A stocking is stretched over long arms that move sideways to set its width. This part carries the outermost moving arm on its guides.

- Two parallel rails lie 330 mm apart. Their blocks are 77.5 mm long and 44 mm wide, each with four M5 holes, 36 mm along the rail and 32 mm across, tapped 8 mm deep.
- The arm is a tube 100 mm wide that lies square to the rails. It starts between them, 50 mm from the middle of one, crosses the other and reaches 1,885 mm beyond their middle. Where it covers a block's four screws, it has 11 mm holes right through for screws and key.
- The stocking pulls the tip sideways, along the rails, with up to 200 N. A rack sets the position but doesn't stop the arm from swinging.
- There is free room beside the arm on one side only.
- Clean textile passes close by; nothing may rust or flake.
- Forty a year, four to a line.

The sideways pull is the hard case: 200 N x 1.885 m = 377 N m tries to swing the arm. Blocks slide freely along their rails, so the 330 mm between the rails doesn't help. A single block on each rail would have to hold 377 / 2 = 190 N m by its own length, close to the 200 N m or so that this size bears at rest. Blocks spaced along a rail hold it far better.

The plate therefore takes two blocks on each rail, 110 mm apart. The swing then loads each block with 377 / 0.110 / 2 = 1.7 kN. The second pair lies on the free side, and its screws stay clear of the arm.

The plate is 205 x 400 mm and covers the blocks' full length. It is laser-cut from 10 mm stainless 304, which is welded to the arm and passivated, with no paint to chip. At 10 mm, M5 x 16 screws reach 6 mm into the blocks. The sixteen holes are 5.5 mm.

The part in CadQuery (millimetres):

```python
"""Corner slide. Origin between its rails; its second blocks lie toward +x."""

import cadquery as cq

SIDES = (-1, 1)
CLEAR = {3: 3.4, 4: 4.5, 5: 5.5, 6: 6.6, 8: 9, 10: 11, 12: 13.5, 14: 15.5, 16: 17.5, 20: 22}
CORNER = 5
BLOCK_HOLES = [(a * 18, b * 16) for a in SIDES for b in SIDES]  # along and across the rail
GUIDE_PLATE = 10  # every plate that a block is screwed to
ROW_BEAM_YS = (150, 480)
ROW_Y = 315
SLIDE = (400, 110, GUIDE_PLATE)
OUTRIGGER, OUTRIGGER_END = 110, 40  # the moving corner arm has a second block on each rail, against the stocking's sideways pull

long, wide, thick = SLIDE
holes = [(x + a, y - ROW_Y + b) for x in (0, OUTRIGGER) for y in ROW_BEAM_YS for a, b in BLOCK_HOLES]

slide = (
    cq.Workplane("XY", origin=(-wide / 2, -long / 2, -thick))
    .box(wide / 2 + OUTRIGGER + OUTRIGGER_END, long, thick, centered=False)
    .edges("|Z")
    .fillet(CORNER)
    .copyWorkplane(cq.Workplane("XY"))
    .pushPoints(holes)
    .hole(CLEAR[5])
)

result = slide
```
